Inside a sealed pod on a patrol robot, a camera looks out through a window in the front plate. This bracket holds the camera to that plate, so that both come out together. The datum is the plate's rear face and the camera's optical axis.

- Front plate: two M3 threads, 26 mm apart, 38.5 mm below the axis.
- Camera: up to 320 g and 50 mm wide. Its underside is 28 mm below the axis and has two M3 threads in line, 30.5 and 68.5 mm behind the plate. Its centre of mass is about 46 mm behind the plate.
- The lens's distance to the window must be adjustable by 3 mm.
- The pod's floor is 44 mm below the axis, and 60 mm of width is free.
- Shocks of 5 g on rough paving.
- Two cameras a robot, 240 brackets a year.

One flat face under the camera and one against the plate make an L, so this is a strip of 5052 sheet, cut by laser and bent once.

The long leg is 84 mm by 44 and carries the camera on its top. The short leg turns down 15 mm behind the front plate. It takes the two M3 screws and ends 1 mm above the pod's floor. Turned down, it also keeps clear of the lens.

A thickness of 2 mm is enough. At 5 g the camera pulls with 16 N at 46 mm, or 0.7 N m, on a section of 44 x 2 mm. That is about 25 MPa, far below what 5052-H32 bears, and at rest the camera sags by about 0.08 mm: 0.05 mm from the long leg, and 0.03 mm because the short leg bends above its screws.

The camera's two holes are slots, 3.4 mm wide and 6.4 mm long, so it can slide 1.5 mm toward its window or away from it, 3 mm in all, before the screws are tightened.

CAD program (CadQuery, mm):

```python
"""Camera sled. The front plate's rear face is at y = -88.5, and y grows away from the window; the optical axis is at x = 0, z = 3."""

import cadquery as cq

CLEAR = {3: 3.4, 4: 4.5, 5: 5.5, 6: 6.6, 8: 9}
SPIGOT = 1.5
POD_FRONT = -98
FACE_T = 8
SLED_Z, SLED, SLED_SCREW, CAMERA_SCREW_Y = -25, (44, 84, 2), (13, -35.5), (-58, -20)
SLED_Y = POD_FRONT + FACE_T + SPIGOT

width, length, thick = SLED
bottom = SLED_SCREW[1] - 4.5

sled = (
    cq.Workplane("YZ")
    .polyline([
        (SLED_Y + length, SLED_Z),
        (SLED_Y, SLED_Z),
        (SLED_Y, bottom),
        (SLED_Y + thick, bottom),
        (SLED_Y + thick, SLED_Z - thick),
        (SLED_Y + length, SLED_Z - thick),
    ])
    .close()
    .extrude(width / 2, both=True)
    .edges("<Y and >Z")
    .fillet(2 * thick)
    .edges(cq.selectors.NearestToPointSelector((0, SLED_Y + thick, SLED_Z - thick)))
    .fillet(thick)
)

screws = (
    cq.Workplane("XZ", origin=(0, SLED_Y, 0))
    .pushPoints([(s * SLED_SCREW[0], SLED_SCREW[1]) for s in (-1, 1)])
    .circle(CLEAR[3] / 2)
    .extrude(-thick)
)

# slots set the lens to its window
slots = (
    cq.Workplane("XY", origin=(0, 0, SLED_Z))
    .pushPoints([(0, y) for y in CAMERA_SCREW_Y])
    .slot2D(CLEAR[3] + 3, CLEAR[3], 90)
    .extrude(-thick)
)

result = sled.cut(screws).cut(slots)
```
